Conveyor stand, front end: we need the piece that joins each side sheet to its leg. 300 a year, two per conveyor.

Datum is the upper screw's axis.
- Side sheet: 2 mm steel, lower edge 38 mm below the datum, an outward flange 67 mm above it. It slopes 2.4° while the leg stands upright. A 12 mm clearance hole lies behind the datum.
- Leg: 45 mm square steel tube outside the bracket, with its top 20 mm above the datum. Two M8 screws pass through it from outside, at the datum and 116 mm below. They need threads here, as the inside is blocked by rollers.

Each bracket carries about 250 N downward. A 100 N push along the conveyor, 674 mm above the floor, may fall on one leg alone. The leg must unbolt for transport.

The push is what counts: 100 × 0.674 = 67 N m, taken about the upper screw. The lower screw holds it with 67/0.116 = 580 N, and the upper one takes 580 − 100 = 480 N the other way. An M8 carries that easily, provided it has enough thread.

So the bracket is a flat S235 plate, 8 mm thick, which gives an M8 one full diameter of thread. It is laser-cut, then drilled and tapped, and welded to the side sheet. Being welded, it can stand upright on the sloping sheet.

It measures 44 × 152 mm, slightly narrower than the leg that covers it. It reaches 20 mm above the upper screw, level with the leg's top, and 16 mm below the lower one. About 58 mm of its height overlaps the sheet for welding. The rest hangs free below, where a screw tip meets nothing.

CAD program (OpenSCAD, mm):

```openscad
// Front bracket.

$fn = 96;

BRACKET_T = 8;
BRACKET_W = 44;
BRACKET_DROP = 116;
eps = 0.01;

module rounded_rectangle(w, h, r) {
    offset(r = r)
        square([w - 2 * r, h - 2 * r], center = true);
}

// A drilled hole, down from the origin.
module plain(d, depth) {
    translate([0, 0, -depth - eps])
        cylinder(d = d, h = depth + 2 * eps);
}

module bracket() {
    difference() {
        linear_extrude(BRACKET_T)
            translate([0, 20 - (BRACKET_DROP + 36) / 2])
                rounded_rectangle(BRACKET_W, BRACKET_DROP + 36, 4);

        for (y = [0, -BRACKET_DROP])
            translate([0, y, BRACKET_T])
                plain(8, BRACKET_T);
    }
}

bracket();
```
